Each jaw of a gripper over a fryer needs an arm that holds a gripping block against a basket handle; that makes 1,000 a year. Take the foot of the jaw's outer face as zero, x across and z toward the basket. The gripper's body ends at z = 0, and the arm passes over that end as the jaw closes. The jaw is 26 mm wide and 11 mm high, with M4 threads at x = ±8.5, z = 6.5 and 3 mm pin holes at x = ±3.3, z = 4.5. The block, 54 × 20 mm and tilted 35°, has M5 threads at (-1.0, 57.7) and (-19.0, 70.3). A stainless ledge 22 mm long and 3 mm thick starts at z = 31, centred on x = -7. Grip force is 140 N at z = 64, square to the face. Hot fat and cleaning jets reach everything, and the block must return to its place after a change.

All three neighbours sit on one plane, so a flat plate does it. Stainless 304 stands the fat and the jets, and the ledge can be welded to it. I laser-cut the outline and tumble the edges.

The grip pushes the block outward and bends the plate most at its two M4 screws, 57.5 mm from the force. Their holes leave about 21 mm of width there, and at 6 mm thick it sees 140 × 57.5 × 6/(21 × 36) = 64 MPa and gives by about 0.1 mm at the block.

Screws alone would not bring the block back. The play in 4.5 mm holes, 17 mm apart, lets it wander by well over 1 mm. Two holes of 2.98 mm therefore hold pressed pins that enter the jaw, and they are reamed in one set-up and placed within 0.02 mm. They bring back the plate, and the block only while it stays on the plate: its own M5 screws sit in 5.5 mm holes, 22 mm apart, which let its ends wander by 0.25 × 27/11 = 0.6 mm either way. So the arm is changed whole, with its block on, and a new block is held in a gauge that sits on the two pins while its screws are tightened.

The outline leans over to follow the tilted block, stays wide enough to back the ledge, and has 4 mm corners. It starts at z = 1, clear of the gripper's body.

The part in OpenSCAD (millimetres):

```openscad
// Finger plate, drawn lying flat: y here is the brief's z, and z runs through the thickness.

$fn = 96;
eps = 0.01;

PRESS = 0.02;  // on a pressed seat
CLEARANCE = [[2, 2.4], [2.5, 2.7], [3, 3.4], [4, 4.5], [5, 5.5], [6, 6.6], [8, 9]];
FINGER = 6;
FINGER_ROUND = 4;
FINGER_SIDE = [[13, 1], [-17, 1], [-19, 33], [-40, 73], [-27, 89], [19, 57], [5, 35], [13, 16]];  // x, z from the jaws
FINGER_SCREW = [4, 12];
FINGER_HOLES = [[8.5, 6.5], [-8.5, 6.5]];
TIP_SLOPE = 35;
TIP_AT = [-10, 64];
TIP_SCREW = [5, 12];
TIP_HOLES = [-11, 11];
FINGER_PIN = [3, 8];
FINGER_PINS = [[-3.3, 4.5], [3.3, 4.5]];  // a round and a diamond pin, half in the jaw, half in the plate

FINGER_TIP_POINTS = [for (along = TIP_HOLES) TIP_AT + along * [cos(TIP_SLOPE), -sin(TIP_SLOPE)]];

// Drills right through the plate
module holes(points, d) {
    for (point = points)
        translate([point[0], point[1], -eps])
            cylinder(d = d, h = FINGER + 2 * eps);
}

module finger_outline() {
    // inner corners
    offset(r = -FINGER_ROUND) offset(delta = FINGER_ROUND)
        // outer corners
        offset(r = FINGER_ROUND) offset(delta = -FINGER_ROUND)
            polygon(FINGER_SIDE);
}

difference() {
    linear_extrude(FINGER) finger_outline();
    holes(FINGER_HOLES, lookup(FINGER_SCREW[0], CLEARANCE));
    holes(FINGER_PINS, FINGER_PIN[0] - PRESS);  // 0.012 to 0.028 tight on an m6 pin
    holes(FINGER_TIP_POINTS, lookup(TIP_SCREW[0], CLEARANCE));
}
```
